Nitrogen for a furnace head's shield comes in at a quarter-inch face seal fitting on the service side and has to reach the middle of a manifold pipe, 4.76 mm in diameter, that lies along x. From that middle, with x towards the service side and z up, the fitting's seal face is at x 227, y 97, z -37 mm and its socket, 4.8 mm wide and 3 mm deep, opens 43 mm behind the face; a second feed's fitting sits at the same x and y at z 9.5 mm, and both take nuts 19 mm across flats. An exhaust pipe 50.8 mm thick rises at x 0, y 72.5 mm, and arched pipes cross at x 133.5 mm, out to y 55 mm, at z 0 and 6.5 mm; two spanners tighten the nut, which leaves 5 N sideways at the tip, and 120 feeds a year are needed.

The line has to get round an exhaust pipe and two arched pipes, and end where a spanner can reach. One bent 316L tube, 4.76 x 0.7 mm, does it without a joint on the way.

It leaves the manifold sideways, runs along x at y 20 mm, between the manifold and the exhaust pipe, and turns outward at x 75 mm, 47 mm clear of it. It then passes the arched pipes at y 97 mm; straight on at y 20 mm it would hit them. At x 170 mm it drops 40 mm. This sets the two fittings 46.5 mm apart in height, so each 19 mm nut has room for its spanner.

All five bends have a 10 mm radius, for one bending tool. The start is notched to 4.8 mm diameter to sit on the manifold pipe for welding.

The free end is the weak spot: 5 N x 227 mm / 8.0 mm³ = 142 MPa at the manifold, and it yields at about 7 N. The second spanner is therefore a must.

The model, in build123d:

```python
"""Inner feed. The middle of the manifold pipe lies at x 0, y 0, z 310."""

from build123d import *

MALE_L = 43
MALE_SOCKET = 3
PURGE_D = 4.76
PURGE_WALL = 0.7
PURGE_R = 10
PURGE_HOLE = 4.8
TEE_GAP = 1.2
INNER_Z, OUTER_Z = 310, 316.5
FEED_Y, FEED_RISE, FEED_X, FEED_END_Y, FEED_TIP_X, FEED_DROP_X, FEED_LOW_Z = 20, 3, 75, 97, 227, 170, 273
INNER_FEED, OUTER_FEED = [[(0, 0, z), *[(x, y, z + FEED_RISE) for x, y in ((0, FEED_Y), (FEED_X, FEED_Y), (FEED_X, FEED_END_Y), (end, FEED_END_Y))]]
                          for z, end in ((INNER_Z, FEED_DROP_X), (OUTER_Z, FEED_TIP_X))]
INNER_FEED += [(FEED_DROP_X, FEED_END_Y, FEED_LOW_Z), (FEED_TIP_X, FEED_END_Y, FEED_LOW_Z)]
FEED_WAY = Vector(0, FEED_Y, FEED_RISE).normalized()


def end_of(corners, back=0):
    """The plane across the last leg of a line, so far short of its end, with z looking back along it."""
    way = (Vector(corners[-2]) - Vector(corners[-1])).normalized()
    return Plane(Vector(corners[-1]) + way * back, x_dir=Vector(0, 1, 0).cross(way).cross(way), z_dir=way)


def short(corners, back):
    """The line with its last leg cut back, to make room for a fitting."""
    return [*corners[:-1], tuple(end_of(corners, back).origin)]


def bent_tube(corners, d, wall, radius):
    with BuildPart() as tube:
        with BuildLine() as path:
            FilletPolyline(corners, radius=radius)
        with BuildSketch(Plane(corners[0], z_dir=Vector(corners[1]) - Vector(corners[0]))):
            Circle(d / 2)
            Circle(d / 2 - wall, mode=Mode.SUBTRACT)
        sweep(path=path.line)
    return tube.part


def feed_line(corners):
    """A purge feed runs from its notch on the manifold pipe into the socket of its fitting."""
    return short([tuple(Vector(corners[0]) + FEED_WAY * TEE_GAP), *corners[1:]], MALE_L - MALE_SOCKET)


corners = INNER_FEED

with BuildPart() as feed:
    add(bent_tube(feed_line(corners), PURGE_D, PURGE_WALL, PURGE_R))
    with Locations(corners[0]):
        Cylinder(PURGE_HOLE / 2, 2 * PURGE_D, rotation=(0, 90, 0), mode=Mode.SUBTRACT)

result = feed.part
```
